The cutting head of a stone saw is driven along its bridge by a pinion, and this part is what the pinion climbs along. One per saw, 60 a year.

The pinion has 28 straight teeth, module 3, 20 degrees, cut 0.2 thinner than half a pitch for backlash, and is 26 wide. Its axis is upright, and its lower face runs 7 above the beam's flat top. Along the beam, measured from the middle, the axis travels from -1900 to 1340. It pushes with 3 kN, and 5 kN at the peak.

The beam's top wall is steel, 12 thick, and can be drilled and tapped to suit after welding. The head's end plates pass over the part through an opening from 36 to 72 behind the pinion's axis and 41 high. Screw heads must pass through it too, and must clear the pinion. An oil line drips on the teeth, and bellows keep off most of the grit.

The pinion travels 3240, so the rack has 361 teeth and is 3402 long. That leaves 94 beyond the axis at one end of travel and 68 at the other. In one piece it has no joint to align.

It is a 30 x 30 bar of C45 with the teeth milled into one side. The pitch line lies 27 from the back, which puts the back 69 behind the pinion's axis, inside the opening. The pinion overlaps the teeth by 23. At 5 kN the tooth root sees about 5000 / (23 x 3 x 0.48) = 150 MPa, which C45 bears.

Eleven 9 mm holes at 330 pitch take M8 screws from above, 11 from the back. The 13 mm heads then stay 6.5 clear of the pinion's tips and end 38 above the beam, under the 41 limit. Between hole and tooth root 7.7 of steel remains. The beam is drilled through the rack, so the hole pitch needs no close tolerance.

The model, in build123d:

```python
"""Feed rack. x = 0 is its own middle, which lies at -293 along the beam; z = 0 is the beam's top, and the teeth face +y, toward the pinion."""

import math
from build123d import *

CLEAR = {3: 3.4, 4: 4.5, 5: 5.5, 6: 6.6, 8: 9, 10: 11, 12: 13.5, 16: 17.5, 20: 22}  # clearance holes


def grid(xs, ys):
    return [(x, y) for x in xs for y in ys]


def row(count, pitch, middle=0):
    return [middle + (k - (count - 1) / 2) * pitch for k in range(count)]


MODULE = 3
PRESSURE = 20
RACK_W = 30
TOOTH = math.pi * MODULE
X_RACK_TEETH = 361
X_RACK_BOLTS, X_RACK_BOLT_IN = row(11, 330), 11
MIDDLE_DOWN = (Align.CENTER, Align.CENTER, Align.MAX)


def outline(points):
    """A face through corners (x, y), or (x, y, radius) where they are rounded."""
    path = []
    for k, p in enumerate(points):
        here, before, after = (Vector(*q[:2]) for q in (p, points[k - 1], points[(k + 1) % len(points)]))
        if len(p) == 2:
            path.append([here])
            continue
        a, b = (before - here).normalized(), (after - here).normalized()
        half = math.radians(a.get_angle(b)) / 2
        leg = p[2] / math.tan(half)
        path.append([here + a * leg, here + (a + b).normalized() * (p[2] / math.sin(half) - p[2]), here + b * leg])
    edges = []
    for corner, following in zip(path, path[1:] + path[:1]):
        if len(corner) == 3:
            edges.append(Edge.make_three_point_arc(*corner))
        edges.append(Edge.make_line(corner[-1], following[0]))
    face = Face(Wire(edges))
    return face if face.normal_at().Z > 0 else -face


def drill(plane, points, d, depth):
    """Holes down from a plane."""
    with Locations(*[plane.location * Pos(*p) for p in points]):
        Cylinder(d / 2, depth, align=MIDDLE_DOWN, mode=Mode.SUBTRACT)


def rack(teeth):
    """Side view of a rack: its back on y = 0, a gap in its middle."""
    lean, root, points = math.tan(math.radians(PRESSURE)) * MODULE, RACK_W - 2.25 * MODULE, []
    for x in row(teeth, TOOTH):
        points += [(x - TOOTH / 4 - lean, RACK_W), (x - TOOTH / 4 + 1.25 * lean, root), (x + TOOTH / 4 - 1.25 * lean, root), (x + TOOTH / 4 + lean, RACK_W)]
    end = teeth * TOOTH / 2
    return outline([(-end, 0), (-end, RACK_W), *points, (end, RACK_W), (end, 0)])


with BuildPart() as bar:
    extrude(rack(X_RACK_TEETH), amount=RACK_W)
    drill(Plane.XY.offset(RACK_W), grid(X_RACK_BOLTS, [X_RACK_BOLT_IN]), CLEAR[8], RACK_W)

result = bar.part
```
